- Carries a robot's neck across the top of its frame.
- Datum: neck axis; x forward, y sideways.
- Below it run two rails of 15 mm square steel tube, front to back, centred at y ±74.5, with level tops. Each has 5.5 mm holes in its 1.2 mm upper wall at x ±11. Screws can be driven only from below.
- The neck is an upright steel tube of 25 mm diameter. It must stand square and stay fixed for good.
- Worst load: someone lifts the robot by its head, 180 N.
- The neck has to come off as a unit.
- Three a year, used indoors.

Screws that come up from below would need a second tool to hold nuts above, so the plate itself takes the threads. At 6 mm it gives an M5 screw more than a full diameter of thread.

Lifted by the neck, the plate bends over 149 mm between the rails: 180 N x 149 / 4 = 6.7 N m. Its weakest section is beside the tube's hole, where 36 - 25.2 = 10.8 mm of width remains. That gives 6,700 / 65 = 103 MPa, under half the yield of mild steel.

The outline is a plain rectangle, 36 x 164 mm, that reaches the rails' outer faces, so laser cutting and tapping finish it. The 25.2 mm hole only centres the tube: 0.2 mm of play over 6 mm of plate would let it lean 1.9 degrees, so a jig must hold it square while it is welded in. The four threads lie 22 mm apart along each rail and hold the neck against nodding.

The model, in CadQuery:

```python
"""Neck plate."""

import cadquery as cq

WELD_FIT = 0.2  # play of the neck tube in the cut hole that it is welded into
PLATE = 3
TUBE = 15
FRAME_Y = 74.5
CHEEK_Y = FRAME_Y + TUBE / 2  # outer face of the rails
NECK_TUBE = 25
NECK_PLATE_W = 36
NECK_PLATE_T = 6
NECK_BOLTS = 22

result = (
    cq.Workplane("XY")
    .rect(NECK_PLATE_W, 2 * CHEEK_Y)
    .extrude(NECK_PLATE_T)
    .edges("|Z")
    .fillet(PLATE)
    .workplane(origin=(0, 0, 0))
    .circle((NECK_TUBE + WELD_FIT) / 2)
    .rarray(NECK_BOLTS, 2 * FRAME_Y, 2, 2)
    .circle(5 / 2)
    .cutThruAll()
)
```
